- Holds a slot photo sensor over a spindle's home flag.
- Datum: rear face of the bearing cartridge, spindle axis and home direction; distances run rearward.
- Cartridge: M3 threads on a 76 mm circle, at 21° and 35° from home.
- Sensor: 6 mm thick, centred on the home direction, body from 6.5 to 20 mm; two 3.2 mm holes at 42.5 mm radius, 9.25 and 17.25 mm behind the datum. Its slot faces the axis.
- Turning parts: locknut, 29 mm radius, up to 9 mm; flag, 35.2 mm radius at its corners, at 12.5 to 14 mm.
- Barrel wall outside: 61 mm radius.
- Load: a 3 g sensor and its lead. The sensor goes on from outside, with the flag already in place.
- Dry air. Needed: 150 a year.

With only 3 g to hold, position matters and strength does not. A single bend in 1.5 mm stainless 304 turns the cartridge's face into a wall for the sensor. Laser cutting sets the holes without tooling.

The foot takes both M3 screws in 3.4 mm holes. Its inner edge is cut at a slant and stays 3.2 mm outside the locknut.

The leg stands 3 mm beside the home direction, flat against the sensor's flank. It is 10 mm wide, from 37.5 to 47.5 mm radius, so the flag passes 2.4 mm inside it. At 23 mm high it reaches 5.75 mm past the farther sensor hole.

The inside bend radius is 1.5 mm, equal to the sheet. The bend ends 3 mm above the datum, well below the sensor, which begins at 6.5 mm and so lies on flat metal.

The part in build123d (millimetres):

```python
"""Sensor bracket."""

import math
from build123d import *

CLEARANCE = {3: 3.4, 4: 4.5, 5: 5.5, 10: 11}
X_PULLEY = 143
X_CARTRIDGE = 20
CARTRIDGE_L = 109
FLAG_T = 1.5
SENSOR_T = 6
SENSOR_HOLE_R = 42.5
SENSOR_HOLE_PITCH = 8
BRACKET_T, BRACKET_BEND_R, BRACKET_IN, BRACKET_OUT, BRACKET_L = 1.5, 1.5, 37.5, 47.5, 23
BRACKET_PCD = 76
BRACKET_ANGLES = (21, 35)
BRACKET_FOOT = [(BRACKET_OUT, 12), (35, 27), (26, 27), (26, 20), (31, 10), (BRACKET_IN, 8.5)]
X_BRACKET, X_SENSOR = X_CARTRIDGE + CARTRIDGE_L, X_PULLEY - FLAG_T / 2


def polar(radius, angle):
    return radius * math.cos(math.radians(angle)), radius * math.sin(math.radians(angle))


FOOT_OF_BRACKET_HOLES = [polar(BRACKET_PCD / 2, angle) for angle in BRACKET_ANGLES]
SENSOR_HOLES_Z = [X_SENSOR - X_BRACKET + side * SENSOR_HOLE_PITCH / 2 for side in (-1, 1)]
BRACKET_BEND = BRACKET_BEND_R + BRACKET_T
BRACKET_ROOT = SENSOR_T / 2 + BRACKET_BEND

with BuildPart() as bracket:
    with BuildSketch():
        Polygon((BRACKET_IN, BRACKET_ROOT), (BRACKET_OUT, BRACKET_ROOT), *BRACKET_FOOT, align=None)
        with Locations(*FOOT_OF_BRACKET_HOLES):
            Circle(CLEARANCE[3] / 2, mode=Mode.SUBTRACT)
    extrude(amount=BRACKET_T)
    with BuildSketch(Plane.YZ.offset(BRACKET_IN)):  # bend and leg
        with Locations((BRACKET_ROOT, BRACKET_BEND)):
            Circle(BRACKET_BEND)
            Circle(BRACKET_BEND_R, mode=Mode.SUBTRACT)
            Rectangle(BRACKET_BEND, BRACKET_BEND, align=Align.MAX, mode=Mode.INTERSECT)
        with Locations((SENSOR_T / 2, BRACKET_BEND)):
            Rectangle(BRACKET_T, BRACKET_L - BRACKET_BEND, align=Align.MIN)
    extrude(amount=BRACKET_OUT - BRACKET_IN)
    with BuildSketch(Plane.XZ):
        with Locations(*[(SENSOR_HOLE_R, z) for z in SENSOR_HOLES_Z]):
            Circle(CLEARANCE[3] / 2)
    extrude(amount=-SENSOR_T / 2 - BRACKET_T, mode=Mode.SUBTRACT)

result = bracket.part
```
